- Stiffens the front of a track's side frame, where a slot for the front wheel weakens the top plate.
- Datum: middle of the top plate's front edge, on its upper face.
- Top plate: structural steel, 240 mm wide, 15 mm thick. The slot is 110 mm wide and runs 385 mm back, with 15 mm corner radii.
- The seams between the top plate's long edges and the side walls must stay open to a weld.
- The wheel's axle lies 120 mm below the datum and comes as far back as 110 mm behind it. The track links run round it at a radius of 170 mm and reach 63 mm to each side of the middle.
- Above the wheel the links pass 50 mm over the top plate.
- Loads at the axle: 31 kN up, 19 kN sideways.
- Mud and stones; 300 a year.

The slot takes 110 × 15 = 1,650 mm² out of the top plate's section. A 10 mm plate on top, with a leg of 55 mm on each side of the slot, puts back 1,100 mm². It is S355, so it welds to the frame without special care, and it is laser-cut as one flat U.

At 220 mm wide it leaves a 10 mm ledge along each edge for the seams. It runs 85 mm past the slot's end, so that the legs' load spreads into the full width, and its rear corners are rounded to 10 mm.

The front end is set back 10 mm. With the wheel right back, its upper front edge is then √(100² + 130²) = 164 mm from the axle, 6 mm inside the links. Flush with the top plate it would reach 170 mm and touch them.

CAD program (CadQuery, mm):

```python
"""Mouth doubler."""

import cadquery as cq

PLATE = 10
MOUTH_W, MOUTH_L, MOUTH_R = 110, 385, 15  # slot for the idler
DOUBLER_W, DOUBLER_Y = 220, (10, 470)


def slotted(width, start, end):
    """A plate's outline with the idler's slot in its front end."""
    mouth = cq.Sketch().rect(2 * MOUTH_L, MOUTH_W).vertices().fillet(MOUTH_R).reset()
    return (
        cq.Sketch()
        .push([((start + end) / 2, 0)])
        .rect(end - start, width)
        .reset()
        .face(mouth, mode="s")
    )


plate = (
    cq.Workplane("XY")
    .placeSketch(slotted(DOUBLER_W, *DOUBLER_Y))
    .extrude(PLATE)
    .edges("|Z and >X")
    .fillet(PLATE)
)

result = plate
```
